The battery pack of an electric cart weighs 31 kg and is changed by two people or a hoist. Design the handle by which it is lifted straight up. We make 300 packs a year.

Heights are from the underside of the pack's steel tray. The tray is 206 mm across, front to back, and two batteries stand in it side by side, their tops at 172 mm. The weight is centred. The tray's front and rear walls each have two M5 nuts, 10 mm either side of the middle, at height 74. Two leads cross the middle at height 182 mm, one in front and one behind, each 44 mm or more from the centre.

A table lies over the pack with its underside at 204 mm. The handle stays on while the cart runs, and fingers must get under it. It hangs from the hand or a hook at its middle.

A lift at one point over the centre of gravity keeps the pack level, so a strap goes over the middle from wall to wall. It is 40 x 4 mm S235, laser cut with two bends.

The top is at 202.5 mm, 1.5 mm under the table, which leaves 26.5 mm between batteries and strap for fingers. That is enough for a bare hand but tight for a thick glove.

Two people can't both take hold of the strap itself: the leads leave 88 mm of it free, which is room for one hand, and that hand would bear all 31 kg. So the pack's designer is asked to put a round steel bar, 20 mm thick and 600 mm long, in the pack's kit; without it, only a hoist may lift the pack. The bar goes through the gap under the strap from side to side, and each person lifts one end with 159 N, the bar's own 1.5 kg included. The bar sees at most 47 N m, or 59 N/mm².

With a hook or the bar at the middle and the corners taken as hinges, 304 N over 210 mm gives 16 N m, or 150 N/mm². Yield is 235, so a hoist or two people must lift without a jerk.

The legs lie flat on the tray's walls and reach 10 mm below the screws. Four M5 screws share the load at 76 N each. The strap is tumbled before powder coating, so its edges don't cut the hand.

The model, in build123d:

```python
"""Battery handle. With the table off, two people with a bar under it, or a hoist, lift the 31 kg pack straight out, over its centre of gravity."""

from build123d import *

SIDES = (1, -1)
CLEAR = {3: 3.4, 4: 4.5, 5: 5.5, 6: 6.6, 8: 9, 10: 11}
DECK = 228
CABINET_TOP = 435
BED_T = 3
TRAY = (334, 206, 87)
STRAP_W = 40
STRAP_T = 4
STRAP_SCREWS = [(x, 74) for x in (-10, 10)]
STRAP_GAP = 1.5
TRAY_Z = DECK + BED_T


def bent(points, t, r=None):
    """The section of a sheet t thick that lies left of a line of points, bent to the inside radius r (t if left out)."""
    r, line = r or t, [Vector(p) for p in points]
    ways = [(b - a).normalized() for a, b in zip(line, line[1:])]
    lefts = [Vector(-w.Y, w.X) for w in (ways[0], *ways, ways[-1])]
    other = [p + (a + b) * (t / (1 + a.dot(b))) for p, a, b in zip(line, lefts, lefts[1:])]
    with BuildSketch() as sketch:
        Polygon(*line, *reversed(other), align=None)
        for p, q, a, b in zip(line[1:], other[1:], ways, ways[1:]):
            for corner, radius in zip((p, q), (r + t, r) if a.cross(b).Z > 0 else (r, r + t)):
                fillet(sketch.vertices().sort_by_distance(corner)[0], radius)
    return sketch.sketch


def along_x(sketch, x0, x1, mode=Mode.ADD):
    """Extrudes a sketch in (y, z) from x0 to x1."""
    extrude(Plane.YZ.offset(x0) * sketch, amount=x1 - x0, dir=(1, 0, 0), mode=mode)


def holes(axis, level, points, d, depth=7):
    """Holes along an axis, reaching depth to each side of a level."""
    with Locations({"x": Plane.YZ.offset(level), "y": Plane.XZ.offset(-level), "z": Plane.XY.offset(level)}[axis]):
        with Locations(*points):
            Hole(d / 2, depth)


half, top, low = TRAY[1] / 2 + STRAP_T, CABINET_TOP - STRAP_GAP - TRAY_Z, STRAP_SCREWS[0][1] - 10
with BuildPart() as handle:
    along_x(bent([(half, low), (half, top), (-half, top), (-half, low)], STRAP_T), -STRAP_W / 2, STRAP_W / 2)
    for side in SIDES:
        holes("y", side * half, STRAP_SCREWS, CLEAR[5])

result = handle.part
```
